Below the gears of a small walking toy, two upright shafts need their lower bearings, 16 mm either side of a fixed middle axle. The shafts are cross axles of 4.8 mm, here fully round only over the 1.8 mm under their pinions, and turn at 75 rpm. The middle axle is a cross axle, 4.8 mm over arms 1.85 mm thick, and it is all that can hold this part. Above each bearing a pinion's seat turns with the shaft, and below it a hip swivels; there are 4.2 mm between the two. With one leg blocked, a shaft pushes on its bearing with up to 40 N in line with the middle axle and 17 N across that line. No oil, some household dust, 50,000 a year.

It is a flat beam, 39.4 x 7.4 x 3.9 mm, with a cross hole in the middle and a 5.0 mm bearing hole at each end. The thickness leaves 0.3 mm of the 4.2 mm free, so neither pinion nor hip is clamped.

The cross hole keys the beam to the axle. The worst push tries to turn it with 17 x 16 = 272 N mm, which the four arms take at about 8 MPa. It grips with 0.04 mm of interference, and its flared mouths help the axle in.

Moulded ABS is enough for the bearings: the shaft's round length presses with 43 / (4.8 x 1.35) = 6.6 MPa, and only while it stands blocked. The shafts have 0.2 mm of play, which lets them run dry. Two more 5.0 mm holes lie 8 mm from the middle. All holes run straight through, so a two-plate mould makes it.

CAD program (CadQuery, mm):

```python
"""Carrier. A thin five-hole beam: keyed to the middle axle, with a side shaft's bearing at each end."""

import math
import cadquery as cq

PITCH = 8
AXLE_D, AXLE_ARM, AXLE_LEAD = 4.8, 1.85, 0.3
CROSS_LEAD = 0.3  # across: an axle's end narrows by twice this, and the mouth of its hole widens by this
GRIP = 0.04  # of a push fit: twice the sum of the 0.01 to which a brick maker holds each face
BEARING_D = 5.0
BEAM_W, THIN = 7.4, 3.9
PINION = dict(module=1, count=8, shift=0.3, tip_d=10)
WHEEL = dict(module=1, count=24, shift=-0.3, tip_d=25.2)
CENTRES = (PINION["count"] + WHEEL["count"]) / 2
SIDES = (-1, 1)


def bearing_bore(length, diameter=BEARING_D, lead=AXLE_LEAD):
    """What is cut away for a shaft to turn in, centred on z = 0, with a lead-in at each end."""
    radius, top = diameter / 2, length / 2
    return (
        cq.Workplane("XZ")
        .polyline([(0, -top), (radius + lead, -top), (radius, lead - top), (radius, top - lead), (radius + lead, top), (0, top)])
        .close()
        .revolve(360, (0, 0), (0, 1))
    )


def cross(less=0.0):
    """Section of a LEGO Technic axle; less GRIP, the hole that holds it."""
    arm, radius = (AXLE_ARM - less) / 2, (AXLE_D - less) / 2
    reach = math.sqrt(radius**2 - arm**2)
    return (
        cq.Workplane("XY")
        .moveTo(reach, -arm)
        .threePointArc((radius, 0), (reach, arm))
        .lineTo(arm, arm)
        .lineTo(arm, reach)
        .threePointArc((0, radius), (-arm, reach))
        .lineTo(-arm, arm)
        .lineTo(-reach, arm)
        .threePointArc((-radius, 0), (-reach, -arm))
        .lineTo(-arm, -arm)
        .lineTo(-arm, -reach)
        .threePointArc((0, -radius), (arm, -reach))
        .lineTo(arm, -arm)
        .close()
        .val()
    )


def cross_bar(length, less, lead):
    """A bar of cross section up from z = 0, whose ends are narrower by lead."""
    ends = ((0, lead), (AXLE_LEAD, 0), (length - AXLE_LEAD, 0), (length, lead))
    sections = [cross(less + narrower).moved(cq.Location((0, 0, z))) for z, narrower in ends]
    return cq.Workplane(obj=cq.Solid.makeLoft(sections, True))


def cross_hole(length):
    """What is cut away to grip an axle, centred on z = 0, with a flared mouth at each end."""
    return cross_bar(length, GRIP, -CROSS_LEAD).translate((0, 0, -length / 2))


part = (
    cq.Workplane("XY")
    .slot2D(2 * CENTRES + BEAM_W, BEAM_W)
    .extrude(THIN / 2, both=True)
    .cut(cross_hole(THIN))
)
bore = bearing_bore(THIN)
for side in SIDES:
    for x in (PITCH, CENTRES):
        part = part.cut(bore.translate((side * x, 0, 0)))

result = part
```
